Please design the toothed wheel that stops a cord pulley in one direction, in a clutch worn on the leg. The cord winds at 14 mm radius and pulls the pulley anticlockwise, seen from the wheel's side. It should never slip back by more than 3 mm before it holds.

From the pulley's axis: a pawl 2.3 mm thick turns about (-21, -11.5). When engaged, its round tip, 0.5 mm in radius, is centred at (-12.35, 0). It pushes with 284 N each stride and 449 N on a stair, and clicks over the teeth at every step. Two 2 mm pins stand in the pulley's face beside the wheel and turn with it, the nearer at 14.4 mm radius.

The wheel sits on a 7.03 mm shaft against the pulley's flat face, which has M2 threads at 7.7 mm radius, at 45° and every 90° from there. Between them, at the same radius, are 5 mm holes through which a new cord is drawn. The space above the face is 3 mm. Sweat gets in. The shop has no wire erosion. Twenty a year.

A slip of 3 mm at 14 mm radius asks for at least 30 teeth. I take 32, which gives 2.75 mm.

The wheel is 26 mm across, so the nearer pin clears it by 0.4 mm. The teeth are 1.2 mm deep with a radial locking face and a slanted back that lifts the pawl when the cord winds in. Their roots have a radius of 0.55 mm: the pawl's 0.5 mm tip beds in them, and a 1 mm cutter can mill them. A 0.3 mm land keeps the tips from being knife edges.

With 2.2 mm of shared width, 449 N is 204 N on each millimetre. The pawl's 0.5 mm tip touches the 0.55 mm root along a strip only about 0.23 mm wide, where the pressure peaks at about 1,140 MPa and would dent soft steel. That and the constant clicking call for a hard surface, and sweat for a stainless one, so it is 420 steel, milled, hardened and ground. It is 2.5 mm thick.

The bore is ground to 7.06 mm, a slip fit that centres the wheel while four countersunk M2 screws take the torque. Four 5 mm holes continue those in the pulley and save weight.

CAD program (FreeCAD, mm):

```python
"""Ratchet."""

import math
import FreeCAD as App
import Part
from FreeCAD import Vector

LEAD_IN = 0.3  # round the bore, on the pulley's side
RATCHET_D, RATCHET_T, RATCHET_BORE, RATCHET_TEETH, TOOTH_DEPTH, TOOTH_LAND = 26, 2.5, 7.06, 32, 1.2, 0.3
TOOTH_ANGLE = 360 / RATCHET_TEETH
TOOTH_ROOT_R = 0.55  # room for a 1 mm cutter
ROTOR_SCREW_R = 7.7
ROTOR_SCREW_HOLE = 2.2
ROTOR_SINK_D = 4.5
LIGHTENING_D = 5


def polar(radius, angle, centre=Vector(0, 0, 0)):
    a = math.radians(angle)
    return centre + Vector(radius * math.cos(a), radius * math.sin(a), 0)


TOOTH_GAP_R = RATCHET_D / 2 - TOOTH_DEPTH + TOOTH_ROOT_R
ROTOR_SCREWS_AT = [polar(ROTOR_SCREW_R, 45 + 90 * k) for k in range(4)]
LIGHTENING_AT = [polar(ROTOR_SCREW_R, 90 * k) for k in range(4)]


def ratchet_outline():
    """Each tooth has a short land, a radial locking face, a round root and a slanted back."""
    tip_angle = -math.degrees(math.asin(TOOTH_ROOT_R / (RATCHET_D / 2)))
    land_angle = tip_angle - math.degrees(TOOTH_LAND / (RATCHET_D / 2))
    land = polar(RATCHET_D / 2, land_angle)
    tip = polar(RATCHET_D / 2, tip_angle)
    following = polar(RATCHET_D / 2, land_angle + TOOTH_ANGLE)

    # the slanted back is tangent to the root
    root = Vector(TOOTH_GAP_R, 0, 0)
    back = following - root
    root_end = math.degrees(math.atan2(back.y, back.x) + math.acos(TOOTH_ROOT_R / back.Length))
    arc = [polar(TOOTH_ROOT_R, angle, root) for angle in (270, (270 + root_end) / 2, root_end)]

    edges = []
    for k in range(RATCHET_TEETH):
        turn = App.Rotation(Vector(0, 0, 1), k * TOOTH_ANGLE)
        a, b, c, d, e, f = [turn.multVec(p) for p in (land, tip, *arc, following)]
        edges += [
            Part.LineSegment(a, b).toShape(),
            Part.LineSegment(b, c).toShape(),
            Part.Arc(c, d, e).toShape(),
            Part.LineSegment(e, f).toShape(),
        ]
    return Part.Face(Part.Wire(edges))


ratchet = ratchet_outline().extrude(Vector(0, 0, RATCHET_T))
ratchet = ratchet.cut(Part.makeCylinder(RATCHET_BORE / 2, RATCHET_T + 2, Vector(0, 0, -1)))  # ground, a slip fit on the shaft
ratchet = ratchet.cut(Part.makeCone(RATCHET_BORE / 2 + LEAD_IN, RATCHET_BORE / 2, LEAD_IN))

sink_depth = (ROTOR_SINK_D - ROTOR_SCREW_HOLE) / 2  # 90 degree countersink
for at in ROTOR_SCREWS_AT:
    ratchet = ratchet.cut(Part.makeCylinder(ROTOR_SCREW_HOLE / 2, RATCHET_T + 2, at - Vector(0, 0, 1)))
    ratchet = ratchet.cut(Part.makeCone(ROTOR_SCREW_HOLE / 2, ROTOR_SINK_D / 2, sink_depth, at + Vector(0, 0, RATCHET_T - sink_depth)))
for at in LIGHTENING_AT:
    ratchet = ratchet.cut(Part.makeCylinder(LIGHTENING_D / 2, RATCHET_T + 2, at - Vector(0, 0, 1)))

result = ratchet
Part.show(result)
```
